Inside each leg of a walking toy, a link keeps the foot level. In mm from its upper pivot: x down, y forward.

- Upper pivot: a 4 mm steel rod with its end pointed to 2 mm. The closed leg is pushed on to it blind, with the link up to 1 mm out of place.
- Lower pivot: a 3 mm pin at x 104, in a boot slot 7.2 wide with a round seat of radius 4.2, open at the top.
- The leg's rear wall stands at y −1 at x 18 and y 1.5 at x 67. Guides at x 26 and 44 leave y 1.6 to 12.9 and a thickness of 7.2. The link shifts ±0.75 in y as the leg swings ±7°.
- Load: 50 N on the toe gives 143 N, push or pull.
- Needed: 200,000 a year.

A straight bar between the pivots would run into the leg's rear wall, so the link bows 7.2 mm forward from x 15 to x 76.

The bow turns the 143 N into bending: 143 × 7.2 = 1.03 N·m. An H section, 9 mm deep and 6.4 mm thick with a 1.8 mm web, puts the material at the edges. Bending and pull together come to about 20 MPa, which ABS bears, and the section has no thick core to sink.

It is injection moulded and parted in its middle, so both pockets of the H release and the piece fits either leg.

The upper eye is 9 mm across with a 4.2 mm bore. A 1.4 mm funnel on both faces opens to 7 mm, enough to catch the rod's point 2.5 mm off centre. The lower eye is 8 mm across, to sit in the boot's round seat, with a 3.2 mm bore.

CAD program (CadQuery, mm):

```python
"""Link. Bowed forward to pass inside the knee."""

import math
import cadquery as cq

LEG = 104  # hip to ankle
DRAFT, FINE = 1, 0.6  # degrees on walls; on ribs, bosses and pins
RUN = 0.2
LINK_W, LINK_T, LINK_WEB, LINK_EYE, LINK_BOW = 9, 6.4, 1.8, 8, 7.2
LINK_FUNNEL = 1.4
LINK_ROD = 4
ROD = 3


def tan(degrees):
    return math.tan(math.radians(degrees))


def outline(points, z=0, inset=0):
    """A closed wire at height z through corners (x, y, radius), drawn in by inset."""
    spots = [cq.Vector(x, y, z) for x, y, _ in points]
    way = math.copysign(1, sum(a.cross(b).z for a, b in zip(spots, spots[1:] + spots[:1])))
    corners = []
    for k, p in enumerate(spots):
        a, b = (p - spots[k - 1]).normalized(), (spots[(k + 1) % len(spots)] - p).normalized()
        turn, along = a.cross(b).z, 1 + a.dot(b)
        p = p + cq.Vector(0, 0, way).cross(a + b) * (inset / along)
        radius = points[k][2]
        if radius:
            radius = max(radius - inset * math.copysign(1, turn * way), 0.2)
            reach = radius * abs(turn) / along
            middle = p + (b - a).normalized() * (math.hypot(radius, reach) - radius)
            corners.append([p - a * reach, middle, p + b * reach])
        else:
            corners.append([p])
    edges = []
    for corner, following in zip(corners, corners[1:] + corners[:1]):
        if len(corner) == 3:
            edges.append(cq.Edge.makeThreePointArc(*corner))
        edges.append(cq.Edge.makeLine(corner[-1], following[0]))
    return cq.Wire.assembleEdges(edges)


def pad(points, z0, z1, draft=DRAFT, inset=0):
    """An outline extruded from z0 to z1. It narrows upward by draft (widens, if negative)."""
    wires = [outline(points, z, inset + (z - z0) * tan(draft)) for z in (z0, z1)]
    return cq.Solid.makeLoft(wires, True)


def post(x, y, d, z0, z1, draft=FINE):
    top = d / 2 - (z1 - z0) * tan(draft)
    return cq.Solid.makeCone(d / 2, top, z1 - z0, cq.Vector(x, y, z0))


def through(x, y, d, z0, z1, lead):
    """A hole with a lead-in at both faces."""
    mouth = d / 2 + lead + 0.1
    return (
        cq.Workplane("XZ", origin=(x, y, 0))
        .moveTo(0, z0 - 0.1)
        .lineTo(mouth, z0 - 0.1)
        .lineTo(d / 2, z0 + lead)
        .lineTo(d / 2, z1 - lead)
        .lineTo(mouth, z1 + 0.1)
        .lineTo(0, z1 + 0.1)
        .close()
        .revolve(360, (0, 0), (0, 1))
    )


spine = [(0, 0, LINK_W), (15, LINK_BOW, LINK_W), (LEG - 28, LINK_BOW, LINK_W), (LEG, 0, LINK_EYE)]
bar = [(x, y + way * (wide / 2 - 0.2 * (y == 0)), 10 * (y > 0)) for way in (-1, 1) for x, y, wide in spine[::-way]]

link = (
    cq.Workplane(obj=pad(bar, 0, LINK_T / 2, FINE))
    .cut(pad(bar, LINK_WEB / 2, LINK_T, -DRAFT, inset=1.6))
    .union(post(0, 0, LINK_W, 0, LINK_T / 2))
    .union(post(LEG, 0, LINK_EYE, 0, LINK_T / 2))
    .mirror("XY", union=True)
    .cut(through(0, 0, LINK_ROD + RUN, -LINK_T / 2, LINK_T / 2, LINK_FUNNEL))
    .cut(through(LEG, 0, ROD + RUN, -LINK_T / 2, LINK_T / 2, 0.5))
)

result = link
```
